We need a pillar that holds the two decks of a spraying drone's centre frame apart, near their rims. The decks are flat aluminium plates 2 mm thick, and their facing sides are 46 mm apart. At each end an M4 × 10 button-head screw comes through a 4.5 mm hole in the plate, on the pillar's axis.

The batteries stand on the upper deck. In a hard landing a single pillar may be pressed with up to 100 N. It lives outdoors under a cloth cover, in damp air with some pesticide mist. Eight go into each aircraft, so 1,600 a year. Every gram counts.

The length is fixed at 46 mm; what remains is the diameter.

Load doesn't set it. An 8 mm bar with a 4 mm hole has 38 mm² of metal, so 100 N gives under 3 MPa. The thread does: 8 mm leaves 2 mm of wall round an M4, and still gives the plate a flat seat outside its 4.5 mm hole.

Each screw loses 2 mm in the plate and enters 8 mm. The threads are 10 mm deep, so it never bottoms. That leaves 26 mm of solid bar between them.

It is turned from 6061-T6 bar, tapped at both ends and anodised against the mist. The 0.4 mm chamfers take off the burr that would keep an end from sitting flat. Both ends are alike, so it can't be fitted the wrong way round.

The part in build123d (millimetres):

```python
"""Frame spacer."""

from build123d import *

ARM_Z = 264
EDGE = 0.4  # broken edges and lead-ins
ROOT_BELOW, ROOT_ABOVE = 31, 15
FLOOR_Z, ROOF_Z = ARM_Z - ROOT_BELOW, ARM_Z + ROOT_ABOVE
SPACER_D = 8
SPACER_THREAD = 10
UP = (Align.CENTER, Align.CENTER, Align.MIN)
FLIP = Rot(180, 0, 0)

length = ROOF_Z - FLOOR_Z
with BuildPart() as pillar:
    Cylinder(SPACER_D / 2, length, align=UP)
    chamfer(pillar.edges().filter_by(GeomType.CIRCLE), EDGE)
    with Locations(FLIP, Pos(0, 0, length)):
        Hole(2, SPACER_THREAD)  # M4

result = pillar.part
```
